At the tail of a quadcopter this part carries two screw-on video antennas and a radio receiver; 200 a year. It is held only by two knurled posts, 5.5 mm across and 25 mm tall between two plates, 9.5 mm either side of the centre line and 89.5 mm behind the rotor centre. The plates end no more than 94.5 mm behind it. Both antennas stand in the centre plane, one level and one raised 60 degrees, with tips no more than 160 mm behind the rotor centre; each is 28.8 mm long from its seat and screws on to a 6.35 mm socket with an 8 mm hexagon and an 11 mm barrel, of which the nut takes 2.6 mm and the antenna 5.4 mm. The receiver, 22 x 23 mm, is taped down above a hot transmitter, 33.5 mm square and centred 64.8 mm behind the rotor centre, whose top is 14 mm above the lower plate and which needs air over it.

Three jobs meet at two posts, and the seats point in different directions, so I print one piece in PA12 powder.

Two sleeves fill the 25 mm between the plates, which keeps them from sliding. Each has a 6 mm bore with four ribs closing on 5.4 mm; the ribs crush on the 5.5 mm knurls and grip.

Behind them runs an open frame 10.8 mm wide with walls 5.5 mm thick at the seats. A hexagonal pocket sinks each socket until 2.5 mm of wall is left under the nut. The pocket stops the socket turning, and 5.9 mm of barrel stays free for the antenna's 5.4 mm. The level seat is 114.5 mm back, so that antenna ends at 143 mm.

The receiver's shelf reaches forward from the sleeves. It is 1.2 mm thick and 1.5 mm above the transmitter, with two small feet at its front corners, so air passes and the thin shelf cannot sag on to the hot case.

CAD program (CadQuery, mm):

```python
"""Tail mount. Two sleeves grip the tail posts. They carry an open frame with a seat for each SMA socket, and the receiver's shelf.
The origin is on the rotor centre's axis, 9 mm below the lower plate's upper face; y points to the tail, z up."""

from math import cos, radians, sin
import cadquery as cq

BASE_Z = 6
BASE_T = 3
TOP_T = 2
LONG_POST = 25
ARM_Z = BASE_Z + BASE_T
TOP_Z = ARM_Z + LONG_POST
DECK_Z = TOP_Z + TOP_T
TAIL_POST = (9.5, 89.5)
POST_D = 5.5
SLEEVE_BORE, SLEEVE_R = POST_D + 0.5, 4.1
RIB_R, RIB_BITE = 0.5, 0.1  # crush ribs in the sleeves bite the knurls
LEAD_IN = 0.3
TAIL_W, TAIL_WALL, TAIL_BRIDGE, SMA_PANEL = 10.8, 5.5, 3, 2.5
AERIALS = [((114.5, 21), 0), ((108.3, 32), 60)]  # seat (y, z) and rise of each video antenna
TAIL_END = AERIALS[0][0][0]
TAIL_PROFILE = [(TAIL_END, 27), (TAIL_END, 15.5), (110.5, 10), (103.7, 6.5), (100, 9.5), (97, ARM_Z), (85, ARM_Z), (85, TOP_Z), (99, TOP_Z)]  # closed by the upper seat
TAIL_WINDOW = [(TAIL_END - TAIL_WALL, 16), (106, 13), (102, 12), (96, 12.5), (96, 31), (99.5, 31)]
VTX_H = 13
VTX_PAD_T, FOAM_SQUEEZE = 1.5, 1 / 3
VTX_Z = ARM_Z + VTX_PAD_T * (1 - FOAM_SQUEEZE)
RECEIVER_Y = 65.5
RECEIVER = (22, 23, 1)
SHELF_GAP, SHELF_T = 1.5, 1.2  # air passes between the hot transmitter and the receiver's shelf
SHELF_Z = VTX_Z + VTX_H + SHELF_GAP
SMA_D = 6.35
SMA_AF = 8


def both_sides(*places):
    return [(side * x, y) for x, y in places for side in (1, -1)]


def turned(x, y, angle):
    return x * cos(radians(angle)) - y * sin(radians(angle)), x * sin(radians(angle)) + y * cos(radians(angle))


def outline(corners):
    """A sketch through corners (x, y, radius); they are one half of it, mirrored about the y axis."""
    corners = [(*c, 0)[:3] for c in corners]
    corners += [(-x, y, r) for x, y, r in reversed(corners)]
    sketch = cq.Sketch().polygon([c[:2] for c in corners + corners[:1]])
    for x, y, radius in corners:
        if radius:
            sketch = sketch.reset().vertices(cq.NearestToPointSelector((x, y, 0))).fillet(radius)
    return sketch.reset()


def lead_in(bore):
    """The chamfer at a bore's lower mouth."""
    return cq.Solid.makeCone(bore / 2 + LEAD_IN, bore / 2 - LEAD_IN, 2 * LEAD_IN)


def ribbed_bore():
    """A sleeve's bore, with four ribs that are crushed on the post."""
    ribs = cq.Workplane("XY").polarArray((POST_D - RIB_BITE) / 2 + RIB_R, 0, 360, 4).circle(RIB_R).extrude(LONG_POST)
    return cq.Workplane("XY").circle(SLEEVE_BORE / 2).extrude(LONG_POST).cut(ribs).val()


def placed(shape, places, z):
    """Copies of a shape at places (x, y), at height z."""
    return cq.Workplane("XY", origin=(0, 0, z)).pushPoints(places).eachpoint(lambda loc: shape.moved(loc), True)


def aerial_plane(seat, rise, depth=0):
    """The plane at a depth below an antenna's seat; its x axis climbs the seat."""
    y, z = (a + b for a, b in zip(seat, turned(-depth, 0, rise)))
    return cq.Plane(origin=(0, y, z), xDir=(0, *turned(0, 1, rise)), normal=(0, *turned(1, 0, rise)))


(x, y), (seat, rise) = TAIL_POST, AERIALS[1]
shelf_x, shelf_y = RECEIVER[0] / 2, RECEIVER_Y - RECEIVER[1] / 2


def on_seat(depth, *spans):
    return [tuple(a + b for a, b in zip(seat, turned(-depth, span, rise))) for span in spans]


mount = cq.Workplane("XY").placeSketch(
    outline([(x + SLEEVE_R, y - SLEEVE_R, SLEEVE_R - 0.1), (x + SLEEVE_R, y + 3, 4), (TAIL_W / 2, y + 11.5, 3), (TAIL_W / 2, y + 30, 0)])
).extrude(DECK_Z)
mount = mount.intersect(
    cq.Workplane("YZ")
    .polyline(TAIL_PROFILE + on_seat(0, 6, -5)).close()
    .polyline(TAIL_WINDOW + on_seat(TAIL_WALL, 5, -4)).close()
    .extrude(20, both=True)
)
mount = mount.cut(
    cq.Workplane("XY", origin=(0, y, ARM_Z + TAIL_BRIDGE + 1))
    .box(2 * (x - SLEEVE_R), 14, LONG_POST - 2 * TAIL_BRIDGE - 1, centered=(True, True, False))
)

shelf = cq.Workplane("XY", origin=(0, 0, SHELF_Z)).placeSketch(
    outline([(shelf_x, shelf_y, 1.5), (shelf_x, y), (x - SLEEVE_R + 1, y), (x - SLEEVE_R + 1, RECEIVER_Y + 7, 2)])
).extrude(SHELF_T)
foot = cq.Solid.makeCone(0.8, 1.5, SHELF_GAP)
mount = mount.union(shelf)
mount = mount.union(placed(foot, both_sides((shelf_x - 3, shelf_y + 3)), SHELF_Z - SHELF_GAP))  # the shelf's feet

mount = mount.cut(placed(ribbed_bore(), both_sides(TAIL_POST), ARM_Z))
mount = mount.cut(placed(lead_in(SLEEVE_BORE), both_sides(TAIL_POST), ARM_Z))

for place, angle in AERIALS:
    mount = mount.cut(cq.Workplane(aerial_plane(place, angle)).circle(SMA_D / 2 + 0.25).extrude(TAIL_WALL, both=True))
    mount = mount.cut(
        cq.Workplane(aerial_plane(place, angle, SMA_PANEL))
        .polygon(6, (SMA_AF + 0.5) / cos(radians(30)))  # keeps the socket from turning
        .extrude(SMA_PANEL - TAIL_WALL - 1)
    )

result = mount
```
